A bag gripper has two swinging jaws. This part hangs each jaw's bearings and air cylinder from the gripper's beams.

Datum: X outward and Y along the jaw's shaft, from its middle; the shaft lies 40 mm below the part's underside.
- Above: two 30 mm wide T-slot beams along X, at Y ±98, for M8.
- Below: two bearing blocks at Y ±116, with M6 threads at X ±31. Two cylinder brackets at Y ±47.5, with M8 threads at X 66 and 90.
- The cylinder's pivot is at X 135, 16 mm above the underside. It pushes with 1.9 kN, up to 21 degrees off horizontal.
- A 100 mm lever on the shaft, with a 38 mm wide fork at its tip, swings up through the part from 66 to 130 degrees above outward.
- Every kilogram counts against the payload.
- 100 a year.

The lever has to pass through the middle while the cylinder pushes from outside, so I make a flat plate with a slot open to the outside. That leaves two ears. The slot is about 60 mm wide at its root, so that the plate can also be lowered over the 38 mm fork at assembly.

The ears reach X 101 and carry the brackets. At their inner screws, 1.9 kN bends the pair with about 62 N m. Each ear has 84 mm of width there after the hole, so 12.7 mm plate sees 14 MPa. Aluminium 6061 is ample, at a third of steel's weight.

The outline is cut from plate, and the outer corners slope away where nothing is fixed. The four M6 heads would foul the beams, so they are counterbored; the brackets' M8 heads lie clear of the beams and stay proud. Tumbling takes off the burrs.

The model, in CadQuery:

```python
"""Jaw plate."""

from math import acos, atan2, cos, degrees, dist, radians, sin
import cadquery as cq

T13 = 12.7
T19 = 19.05
CLEARANCE = {3: 3.4, 4: 4.5, 5: 5.5, 6: 6.6, 8: 9, 10: 11, 12: 13.5, 16: 17.5, 20: 22}
COUNTERBORE = {6: (11, 6.5), 8: (15, 9), 10: (18, 11), 12: (20, 13), 16: (26, 17)}


def polar(r, angle, origin=(0, 0)):
    return origin[0] + r * cos(radians(angle)), origin[1] + r * sin(radians(angle))


def corners(a, b, origin=(0, 0)):
    return [(origin[0] + i * a / 2, origin[1] + j * b / 2) for i in (-1, 1) for j in (-1, 1)]


BEAM_Y = 98
JAW_PLATE_Y, JAW_PLATE_SCREWS, JAW_SLOT = 128, corners(122, 2 * BEAM_Y, (-9, 0)), 38
JAW_BLOCK = (80, 66, 20)
JAW_BLOCK_Y = 106
JAW_BLOCK_SCREWS = (-31, 31)
TRUNNION_SCREWS = (66, 90)
EAR_TIP = 101


def jaw_block_screws():
    return [(x, s * (JAW_BLOCK_Y + JAW_BLOCK[2] / 2)) for s in (-1, 1) for x in JAW_BLOCK_SCREWS]


def trunnion_screws():
    return [(x, s * (JAW_SLOT + T19 / 2)) for s in (-1, 1) for x in TRUNNION_SCREWS]


def make_jaw_plate():
    """Two ears reach out to carry the cylinder; the lever swings in the slot between them."""
    tip = (EAR_TIP, 2 - JAW_SLOT)
    hollow, r = (-62, 18 - JAW_SLOT), 10
    # outward angle of the slot's flank, which runs from the ear's tip tangent to the hollow
    out = degrees(atan2(hollow[1] - tip[1], hollow[0] - tip[0]) - acos(r / dist(tip, hollow)))

    return (
        cq.Workplane("XY")
        .moveTo(-100, 0)
        .lineTo(-100, -JAW_PLATE_Y)
        .lineTo(70, -JAW_PLATE_Y)
        .lineTo(EAR_TIP, -66)
        .lineTo(*tip)
        .lineTo(*polar(-r, out, hollow))
        .threePointArc(polar(-r, out / 2, hollow), polar(-r, 0, hollow))
        .lineTo(hollow[0] - r, 0)
        .close()
        .extrude(T13)
        .mirror("XZ", union=True)
        .faces(">Z")
        .workplane(origin=(0, 0, 0))
        .pushPoints(JAW_PLATE_SCREWS + trunnion_screws())
        .hole(CLEARANCE[8])
        .faces(">Z")
        .workplane(origin=(0, 0, 0))
        .pushPoints(jaw_block_screws())
        .cboreHole(CLEARANCE[6], *COUNTERBORE[6])
    )


result = make_jaw_plate()
```
